Floor of a window robot held on glass by vacuum. Millimetres: pane z = 0, x across, y along from the centre. "Paired" repeats turned 180°.

- Mop bearings 16 x 5 at (0, ±73), underside z 25.5, pushed upward with 52 N.
- Paired worm axis along y at x 24.5, z 39.5: bearing 9 x 4 from y 88; motor 27.7 x 37.8, face y 51.8.
- Disc seals, radius 47.5 to 52.3, under z 23.
- Air cover at z 52 on 1.5 foam; paired 2.9 screws at (-35, 58), (-19.4, 92.4), (34.4, 73), (0, 42.5), (-35, 25).
- Shell seam z 41.5, radius 65 about y ±70; tongue radius 63.6, 2 deep; screws (±40, ±87).
- Paired tank x 39.7 to 59.6, y ±64, outlet at (46.5, 0) in a guard of radius 11.4 that fills the floor's opening; its screw ears, radius 2.8, lie at ±(4.2, 13.8) from the outlet.
- Battery 48 x 20 x 30 at y 108; light window 11 x 25 at (52, -24.8).
- Vacuum 2,800 Pa to both discs from a central fan.
- Vacuum sensor under the circuit board, whose underside is z 57.6; its silicone tube, 2.5 x 4, comes down at (7.1, -103.6).
- Rope shock 750 N.
- Glass cleaner; flame-retardant; 50,000 yearly.

One piece has to align two gear drives, duct the vacuum and catch a fall. I injection-mould it in an impact-modified PC-PBT blend, V0, which is tough and flame-retardant. PC-ABS V0 is too, but glass cleaner can crack it where it stays under stress, and the press fit below keeps each bearing seat stretched by about 0.4%. The PBT makes the blend more resistant to cleaners, at the seats and round the screws alike. It also shrinks more in the mould than PC-ABS, so the mould is cut for this grade. How well it resists still depends on the grade and the cleaner. Before release, moulded bases with bearings and screws in place must be wetted with the cleaner and stay free of cracks, and the rope eye must then still hold 750 N. If not, the grade must change.

The floor is 2.5 mm thick. Ribs about 1.9 mm thick rise to z 51 and form the gear pockets and air ducts. They stop 1 mm below the cover, so the 1.5 mm foam is squeezed by a third. A port of about 430 mm² opens over each disc.

The mop bearing seats are bored to 15.94 mm after moulding, for a true press fit. The bosses beside them end 0.1 mm below the bearing's top, so flange-head screws clamp the outer ring against the upward push. Half-round seats carry worm bearings and motors, which the cover closes from above.

The rope eye is a loop 4 mm thick and 12 mm deep, with its hole edges rounded at 1.5 mm. Two ribs behind it lead the 750 N into the floor and inner walls.

The model, in FreeCAD:

```python
"""Base."""

import math
import FreeCAD as App
import Part
from FreeCAD import Vector

DRAFT = 0.6  # degrees, on ribs, bosses and inner walls
AXIS_Y = 73
SEAL_R = (47.5, 52.3)
SEAL_RIB = 1.4
BASE_HALF, SEAM_Z, UNDER_Z, FLOOR_Z = 70, 41.5, 23, 25.5
BASE_OUT = [(UNDER_Z, 58.5), (28, 64), (SEAM_Z, 65)]
BASE_IN = [(FLOOR_Z, 57.4), (29, 61.6), (SEAM_Z, 62.5)]
TONGUE_Z, TONGUE_R, RIM_PLAY = 39.5, 63.6, 0.2
RIB_TOP, RIB_T = 51, 1.9
PLENUM_R, DUCT_X, DUCT_Y, POCKET_R = 20, (-27, 7.5), 60, 23.5
PLENUM_Y, PLENUM_CORNER = 10.8, 4  # it draws back behind each motor
PORT_X, PORT_R = (-25.5, -5), (26, 45)
BAY_X, BAY_Y = (18.5, 30.5), (56, 95)  # room of the worm
EYE_ANGLE, EYE_AT, EYE_HOLE, EYE_T, EYE_H = 47, 68.5, 7, 4, 12  # rope eye
EYE_RIB_R, EYE_RIB_T = (43.4, 40), 2.4  # where the two ribs behind it end
WINDOW_AT = (52, -24.8)
WINDOW_BOARD = (8, 18.8)
WINDOW_WALL = 1.2
WINDOW_PLAY = 0.15
WINDOW_TAB = (5, 1.5)
WINDOW_LEADS, WINDOW_PITCH, WINDOW_WAYS = (-1.5, -5.5), 1.27, 5  # on its board
NOTCH_GAP = 0.55
MODULE = 0.7
TEETH = 62
WORM_PITCH_D = 5.6
WORM_Z = 39.5
WORM_X = (MODULE * TEETH + WORM_PITCH_D) / 2
WORM_BEARING_AT = 15
WORM_LIP, WORM_LIP_D, WORM_FLOAT = 1.7, 7.6, 0.15  # the lips that locate the bearing both ways
LOWER_BEARING = (8, 10.6, 16, 5)
WORM_BEARING = (4, 5.6, 9, 4)
SEAT_PRESS = 0.06
KEEPER_X = 10.9
KEEPER_L = 6.5
KEEPER_GAP, KEEPER_PAD_R, KEEPER_PAD_H = 0.1, 2.8, 1.2  # their bosses end below the outer ring; pads under the floor keep their holes blind
COLLAR_Z = FLOOR_Z + LOWER_BEARING[3]
MOTOR_D = 27.7
MOTOR_L = 37.8
MOTOR_Y = 51.8
PLATE_W = 24
PLATE_H = 24.8
PLATE_T = 1.2
PLATE_FLOAT = 0.7, 0.4  # room of motor and plate along the worm, backward and forward, so that only the ball bearing takes the thrust
DECK_Z = 52
NIPPLE_D = 3
NIPPLE_H = 4
BOSS_R, PILOT, CLEAR = 3.1, 2.4, 3.3
COVER_SCREWS = [(-35, 58), (-19.4, 92.4), (34.4, 73)]  # at each end
HOOD_SCREWS = [(0, 42.5), (-35, 25)]  # at each end
SHELL_SCREWS, WELL_Z, WELL_R = [(-40, 87), (40, 87)], (53, 55), 3.1  # at each end
TANK_X = (39.7, 59.6)
TANK_HALF = 64
NOZZLE_X = 46.5
BELLY_R = 12
GUARD_R = 11.4
LEAD_SLOT = 3
GUARD_SCREW = (4.2, 13.8)
GUARD_EAR_R = 2.8
SENSOR_AT = (4, -104.5)
SENSOR_PORTS = [(-0.9, -3.1), (0.7, 3.1)]
NIPPLE_AT = (SENSOR_AT[0] - SENSOR_PORTS[0][1], SENSOR_AT[1] - SENSOR_PORTS[0][0])  # the sensor hangs under the board, turned a quarter
BATTERY = (48, 20, 30)
BATTERY_Y = 108
BATTERY_PLAY = 1
CORNER_MIN = 0.003  # inward corners of the walls start this sharp and widen upward


def both_ends(*shapes):
    """The B end is the A end, turned round."""
    return list(shapes) + [shape.rotated(Vector(0, 0, 0), Vector(0, 0, 1), 180) for shape in shapes]


def at_both_ends(points):
    return [(s * x, s * y) for s in (1, -1) for x, y in points]


def narrowing(z0, z1, draft):
    return abs(z1 - z0) * math.tan(math.radians(draft))


def polar(r, angle, x=0, y=0):
    return x + r * math.cos(angle), y + r * math.sin(angle)


def post(at, z0, z1, r, draft=DRAFT):
    """A round boss or hole: r at z0, narrowing toward z1."""
    tip = r - narrowing(z0, z1, draft)
    foot = Vector(at[0], at[1], min(z0, z1))
    if draft:
        low, high = (r, tip) if z1 > z0 else (tip, r)
        return Part.makeCone(low, high, abs(z1 - z0), foot)
    return Part.makeCylinder(r, abs(z1 - z0), foot)


def hole(at, z0, z1, d, draft=0):
    return post(at, z0, z1, d / 2, draft)


def outline(z, steps):
    """A closed wire at z: a step of one point is a line, a step of two is an arc through the first."""
    edges = []
    last = Vector(*steps[-1][-1], z)
    for step in steps:
        end = Vector(*step[-1], z)
        if len(step) == 2:
            edges.append(Part.Arc(last, Vector(*step[0], z), end).toShape())
        else:
            edges.append(Part.LineSegment(last, end).toShape())
        last = end
    return Part.Wire(edges)


def span(xs, ys, radius=0, z=0):
    """A rectangle between two x and two y."""
    (x0, x1), (y0, y1) = xs, ys
    if not radius:
        return outline(z, [[(x0, y0)], [(x1, y0)], [(x1, y1)], [(x0, y1)]])
    r, k = radius, radius * (1 - math.sqrt(0.5))
    return outline(z, [
        [(x1 - r, y0)], [(x1 - k, y0 + k), (x1, y0 + r)],
        [(x1, y1 - r)], [(x1 - k, y1 - k), (x1 - r, y1)],
        [(x0 + r, y1)], [(x0 + k, y1 - k), (x0, y1 - r)],
        [(x0, y0 + r)], [(x0 + k, y0 + k), (x0 + r, y0)],
    ])


def patch(xs, ys, z0, z1, draft=DRAFT, radius=0):
    """A block on a rectangle at z0, narrowing toward z1."""
    (x0, x1), (y0, y1) = sorted(xs), sorted(ys)
    plan = span((x0, x1), (y0, y1), radius, z0)
    if not draft:
        return Part.Face(plan).extrude(Vector(0, 0, z1 - z0))
    d = narrowing(z0, z1, draft)
    tip = span((x0 + d, x1 - d), (y0 + d, y1 - d), radius - d if radius else 0, z1)
    return Part.makeLoft([plan, tip], True, True)


def oval(half, r, z=0):
    return outline(z, [[(r, half)], [(0, half + r), (-r, half)], [(-r, -half)], [(0, -half - r), (r, -half)]])


def along_worm(y0, y1, r):
    """A cylinder on the axis of each worm."""
    return both_ends(Part.makeCylinder(r, y1 - y0, Vector(WORM_X, y0, WORM_Z), Vector(0, 1, 0)))


def duct_plan(z, grow=0.0, shrink=0.0):
    """The vacuum room: a plenum under the fan, and a duct to each disc beside its motor.

    With shrink it is drawn in, and its inward corners go round.
    """
    g = grow - shrink
    r = PLENUM_R + g
    pocket = POCKET_R + RIB_T - 0.2 - g
    diagonal = math.sqrt(0.5)
    right, top = DUCT_X[1] + g, DUCT_Y + g
    corner_x, corner_y, corner = DUCT_X[1] + PLENUM_CORNER, PLENUM_Y + PLENUM_CORNER, PLENUM_CORNER - g
    left, bend = DUCT_X[0] + 3, 3 + g
    start = math.asin(grow / (PLENUM_R + grow)) if shrink else math.asin(g / r)
    end = math.asin((PLENUM_Y + g) / r)
    meet_x, meet_y = polar(PLENUM_R + grow if shrink else r, start)
    half = [
        [(corner_x, PLENUM_Y + g)],
        [(corner_x - corner * diagonal, corner_y - corner * diagonal), (right, corner_y)],
        [(right, AXIS_Y - math.sqrt(pocket**2 - right**2))],
        [(0, AXIS_Y - pocket), (-math.sqrt(pocket**2 - (AXIS_Y - top) ** 2), top)],
        [(left, top)],
        [(left - bend * diagonal, DUCT_Y - 3 + bend * diagonal), (left - bend, DUCT_Y - 3)],
        [(left - bend, 3)],
        [(left - bend * diagonal, 3 - bend * diagonal), (left, -g)],
        [(-meet_x, -g)],
    ]
    if shrink:
        half.append([polar(shrink, (start + math.pi / 2) / 2, -meet_x, -meet_y), polar(r, start + math.pi)])
    half.append([polar(r, (start + end) / 2 + math.pi), polar(r, end + math.pi)])
    return outline(z, half + [[(-x, -y) for x, y in step] for step in half])


def pocket_plan(z, wall, shrink):
    """The walls round a wheel and its worm, drawn in by shrink."""
    r = POCKET_R + wall - shrink
    x0, x1 = BAY_X[0] - wall, BAY_X[1] + wall - shrink
    y0, y1 = BAY_Y[0] + shrink, BAY_Y[1] + wall - shrink
    flat = BATTERY_Y - BATTERY[1] / 2 - 0.1 - shrink  # a flat for the battery
    meet = math.acos(x0 / (POCKET_R + wall))
    meet_y = AXIS_Y + (POCKET_R + wall) * math.sin(meet)
    top = math.asin((flat - AXIS_Y) / r)
    return outline(z, [
        [(x1, y0)],
        [(x1, y1)],
        [(x0 + shrink, y1)],
        [(x0 + shrink, meet_y)],
        [polar(shrink, (meet - math.pi) / 2, x0, meet_y), polar(r, meet, 0, AXIS_Y)],
        [polar(r, (meet + top) / 2, 0, AXIS_Y), polar(r, top, 0, AXIS_Y)],
        [(-r * math.cos(top), flat)],
        [(-r, AXIS_Y), (math.sqrt(r**2 - (AXIS_Y - y0) ** 2), y0)],
    ])


def worm_bearing_block(grow):
    block = patch((BAY_X[0] - grow, BAY_X[1] + grow), (AXIS_Y + WORM_BEARING_AT - WORM_LIP, BAY_Y[1] + grow), FLOOR_Z, WORM_Z)
    return both_ends(block.cut(post((0, AXIS_Y), FLOOR_Z, WORM_Z, POCKET_R - 0.4, -DRAFT)))


def worm_seats():
    """Half seats for each worm's bearing, which takes its thrust both ways, and for its motor."""
    front = AXIS_Y + WORM_BEARING_AT
    return (
        along_worm(front - WORM_FLOAT, front + WORM_BEARING[3], WORM_BEARING[2] / 2)
        + along_worm(front - WORM_LIP - 0.5, BAY_Y[1] - 0.15, WORM_LIP_D / 2)
        + along_worm(MOTOR_Y - MOTOR_L - PLATE_FLOAT[0], MOTOR_Y + PLATE_FLOAT[1], MOTOR_D / 2 + 0.1)
    )


def plate_sockets(root, mouth, edge, front):
    """The blocks, and the slots in them that hold each motor plate by its corners."""
    wide = PLATE_W / 2 + 0.1
    blocks = both_ends(patch((WORM_X - wide - 1.7, WORM_X + wide + 1.7), (MOTOR_Y - 2, MOTOR_Y + PLATE_T + front), root, mouth))
    slots = both_ends(
        patch((WORM_X - wide - 0.1, WORM_X + wide + 0.1), (MOTOR_Y - PLATE_FLOAT[0], MOTOR_Y + PLATE_T + PLATE_FLOAT[1]), mouth, edge, 0.5),
        patch((WORM_X - 4, WORM_X + 4), (MOTOR_Y, MOTOR_Y + PLATE_T + 3), mouth, edge, 0.5),
    )
    return blocks, slots


def rope_eye():
    """A deep loop on the wall, rounded where the rope lies."""
    low = SEAM_Z - EYE_H
    d = narrowing(SEAM_Z, low, DRAFT)
    r = EYE_HOLE / 2
    outer = Part.makeLoft([oval(10, r + EYE_T - d, low), oval(10, r + EYE_T, SEAM_Z)], True, True)
    inner = Part.makeLoft([oval(10, r + d, low), oval(10, r, SEAM_Z)], True, True)
    loop = outer.cut(inner)
    rims = [
        e for e in loop.Edges
        if e.BoundBox.ZLength < 0.1 and max(-e.BoundBox.XMin, e.BoundBox.XMax) < r + 1
    ]
    loop = loop.makeFillet(1.5, rims)
    return loop.rotated(Vector(0, 0, 0), Vector(0, 0, 1), 90).translated(Vector(EYE_AT - 10, 0, 0))


def eye_ribs():
    """They lead the rope's pull from the legs of the eye into the floor, the battery's wall and the corner of the gearbox."""
    ribs = []
    for side, r in zip((1, -1), EYE_RIB_R):
        leg = side * (EYE_HOLE + EYE_T) / 2
        ribs.append(patch((r, EYE_AT), (leg - EYE_RIB_T / 2, leg + EYE_RIB_T / 2), FLOOR_Z - 0.5, TONGUE_Z - RIM_PLAY))
    return ribs


def window_patch(xs, ys, z0, z1, radius):
    """A straight recess, placed from the middle of the window."""
    x, y = WINDOW_AT
    return patch((x + xs[0], x + xs[1]), (y + ys[0], y + ys[1]), z0, z1, 0, radius)


def window_plan(grow=0.0):
    x, y = (size / 2 + grow for size in WINDOW_BOARD)
    return window_patch((-x, x), (-y, y), UNDER_Z, FLOOR_Z + 1, 1 + grow)


def window_tabs(grow=0.0):
    x, y = WINDOW_TAB[0] / 2 + grow, WINDOW_BOARD[1] / 2 + WINDOW_PLAY + WINDOW_WALL + WINDOW_TAB[1] + grow
    return window_patch((-x, x), (-y, y), FLOOR_Z, FLOOR_Z - WINDOW_WALL, 0.5)


def window_channel():
    half = WINDOW_PITCH * WINDOW_WAYS / 2 + 0.2
    return window_patch((TANK_X[0] - 2 - WINDOW_AT[0], 0), (WINDOW_LEADS[1] - half, WINDOW_LEADS[1] + half), FLOOR_Z, FLOOR_Z - WINDOW_WALL, 0.5)


def guard_ears(grow=0.0):
    ears = Part.Face(oval(math.hypot(*GUARD_SCREW), GUARD_EAR_R + grow, UNDER_Z)).extrude(Vector(0, 0, FLOOR_Z + 1 - UNDER_Z))
    return ears.rotated(Vector(0, 0, 0), Vector(0, 0, 1), -math.degrees(math.atan2(*GUARD_SCREW)))


eye = App.Placement(Vector(0, BASE_HALF, 0), App.Rotation(Vector(0, 0, 1), EYE_ANGLE)).toMatrix()
room = Part.makeLoft([oval(BASE_HALF, r, z) for z, r in BASE_IN], True, True)
room = room.cut([rib.transformed(eye) for rib in eye_ribs()])

drawn_in = narrowing(FLOOR_Z, RIB_TOP, 0.5)
walls = Part.makeLoft([duct_plan(FLOOR_Z, RIB_T, CORNER_MIN), duct_plan(RIB_TOP, RIB_T, drawn_in)], True, True)
pocket = Part.makeLoft([pocket_plan(FLOOR_Z, RIB_T, CORNER_MIN), pocket_plan(RIB_TOP, RIB_T, drawn_in)], True, True)
walls = walls.fuse(both_ends(pocket)).removeSplitter()
walls = walls.cut(Part.makeLoft([duct_plan(FLOOR_Z, -drawn_in), duct_plan(RIB_TOP)], True, True))
walls = walls.cut(both_ends(hole((0, AXIS_Y), RIB_TOP, FLOOR_Z, 2 * POCKET_R, DRAFT)))
walls = walls.cut(both_ends(patch(BAY_X, BAY_Y, RIB_TOP, FLOOR_Z, 0.5)))
walls = walls.cut(both_ends(patch((WORM_X - MOTOR_D / 2 - 0.8, TANK_X[0]), (MOTOR_Y - 10, BAY_Y[0] + 4), RIB_TOP, FLOOR_Z, 0.5)))
walls = walls.removeSplitter()

# under each worm's bearing
coring = [
    core.cut(along_worm(AXIS_Y, BAY_Y[1], WORM_BEARING[2] / 2 + RIB_T))
    for core in both_ends(patch(BAY_X, (AXIS_Y + WORM_BEARING_AT + 0.6, BAY_Y[1] - 0.3), UNDER_Z, WORM_Z - 4.2, 1, 1.5))
]

base = Part.makeLoft([oval(BASE_HALF, r, z) for z, r in BASE_OUT], True, True)
base = base.fuse(rope_eye().transformed(eye)).removeSplitter()
base = base.cut(room)
base = base.cut(Part.Face(oval(BASE_HALF, TONGUE_R + RIM_PLAY, TONGUE_Z - RIM_PLAY)).extrude(Vector(0, 0, SEAM_Z - TONGUE_Z + RIM_PLAY)))
base = base.fuse(walls).removeSplitter()

# drives
blocks, slots = plate_sockets(FLOOR_Z, WORM_Z - 6.5, WORM_Z - PLATE_H / 2, 2.7)
rests = both_ends(patch((DUCT_X[1] + 1, TANK_X[0] - 0.6), (MOTOR_Y - 25, MOTOR_Y - 23.2), FLOOR_Z, WORM_Z - 6))
base = base.fuse(worm_bearing_block(0.8) + blocks + rests).removeSplitter()
base = base.cut(slots)
base = base.cut(worm_seats())
base = base.cut(coring).removeSplitter()

added, removed = [], []
for y in (AXIS_Y, -AXIS_Y):
    added.append(post((0, y), FLOOR_Z, COLLAR_Z - KEEPER_GAP, LOWER_BEARING[2] / 2 + 2.2))
    for x in (KEEPER_X, -KEEPER_X):
        added.append(post((x, y), FLOOR_Z, COLLAR_Z - KEEPER_GAP, BOSS_R))
        added.append(post((x, y), UNDER_Z, UNDER_Z - KEEPER_PAD_H, KEEPER_PAD_R))
        removed.append(hole((x, y), COLLAR_Z, COLLAR_Z - KEEPER_L - 0.7, PILOT, DRAFT))
    removed.append(hole((0, y), FLOOR_Z, COLLAR_Z, LOWER_BEARING[2] - SEAT_PRESS))
    removed.append(hole((0, y), UNDER_Z, FLOOR_Z, LOWER_BEARING[2] - 2.8))
    removed.append(Part.makeCone(LOWER_BEARING[2] / 2 - 0.5, LOWER_BEARING[2] / 2 + 1.3, 1.8, Vector(0, y, COLLAR_Z - 0.9)))
    for r0, r1 in ((SEAL_R[0] - SEAL_RIB - 0.1, SEAL_R[0] - 0.1), (SEAL_R[1] + 0.1, SEAL_R[1] + SEAL_RIB + 0.1)):  # the seal's groove
        section = [(r0, UNDER_Z), (r0 + 0.1, UNDER_Z - 2), (r1 - 0.1, UNDER_Z - 2), (r1, UNDER_Z), (r0, UNDER_Z)]
        rib = Part.Face(Part.makePolygon([Vector(r, 0, z) for r, z in section])).revolve(Vector(0, 0, 0), Vector(0, 0, 1), 360)
        added.append(rib.translated(Vector(0, y, 0)))
base = base.fuse(added).removeSplitter()
base = base.cut(removed).removeSplitter()

port = post((0, AXIS_Y), UNDER_Z, FLOOR_Z, PORT_R[1], 0).cut(post((0, AXIS_Y), UNDER_Z, FLOOR_Z, PORT_R[0], 0))
port = port.common(patch(PORT_X, (0, DUCT_Y - 3), UNDER_Z, FLOOR_Z, 0))
port = port.makeFillet(1.5, [e for e in port.Edges if e.BoundBox.ZLength > 1])
base = base.cut(both_ends(port))

# bosses, cored from below, and wells for the shell's screws
added, removed = [], []
for x, y in (COVER_SCREWS[0], HOOD_SCREWS[1]):
    added += both_ends(patch((x, DUCT_X[0] - 1), (y - 0.9, y + 0.9), FLOOR_Z, RIB_TOP - 3))
for at in at_both_ends(COVER_SCREWS + HOOD_SCREWS):
    added.append(post(at, FLOOR_Z, DECK_Z, BOSS_R + 0.25))
    removed.append(hole(at, DECK_Z, DECK_Z - 9, PILOT, DRAFT))
    removed.append(hole(at, UNDER_Z, DECK_Z - 11, 3.4, DRAFT))
for at in at_both_ends(SHELL_SCREWS):
    added.append(post(at, FLOOR_Z, WELL_Z[1] + 1.5, WELL_R + 2.1))
    removed.append(hole(at, UNDER_Z, WELL_Z[0], 2 * WELL_R + 0.6, DRAFT))
    removed.append(hole(at, WELL_Z[0], WELL_Z[1], CLEAR))
    removed.append(hole(at, WELL_Z[1] + 1.5, WELL_Z[1], 2 * BOSS_R + 0.6, 8))  # centres the shell's boss
base = base.fuse(added).removeSplitter()
base = base.cut(removed).removeSplitter()

# tanks and battery
added, removed = [], []
for x, y in at_both_ends([(NOZZLE_X, 0)]):
    removed.append(post((x, y), UNDER_Z, FLOOR_Z + 1, GUARD_R + 0.2, 0))
    removed.append(guard_ears(NOTCH_GAP).translated(Vector(x, y, 0)))
removed += both_ends(patch((NOZZLE_X - BELLY_R - 3.6, NOZZLE_X), (-LEAD_SLOT / 2, LEAD_SLOT / 2), UNDER_Z, FLOOR_Z, 0, 1))
for side in (1, -1):
    added += both_ends(patch((TANK_X[0] + 3, TANK_X[1] - 6), (side * (TANK_HALF + 0.1), side * (TANK_HALF + 1.6)), FLOOR_Z, FLOOR_Z + 3))
    added.append(patch((side * (BATTERY[0] / 2 + 0.6), side * (BATTERY[0] / 2 + 2.2)), (BAY_Y[1] + 1, BATTERY_Y + 6), FLOOR_Z, FLOOR_Z + 12))
back = BATTERY_Y + BATTERY[1] / 2 + BATTERY_PLAY  # room for the cells to swell
added.append(patch((-15, 15), (back, back + 1.6), FLOOR_Z, FLOOR_Z + 12))

# light window, and the nipple that takes the pressure tube
removed.append(window_plan(2 * WINDOW_PLAY + WINDOW_WALL))
removed += [window_tabs(NOTCH_GAP), window_channel()]  # the gate's stub on a tab has room
added.append(post(NIPPLE_AT, FLOOR_Z, FLOOR_Z + NIPPLE_H, NIPPLE_D / 2 + 0.1, 1))
removed.append(hole(NIPPLE_AT, FLOOR_Z + NIPPLE_H, UNDER_Z, 1.2, DRAFT))
base = base.fuse(added).removeSplitter()
base = base.cut(removed).removeSplitter()

result = base
Part.show(result)
```
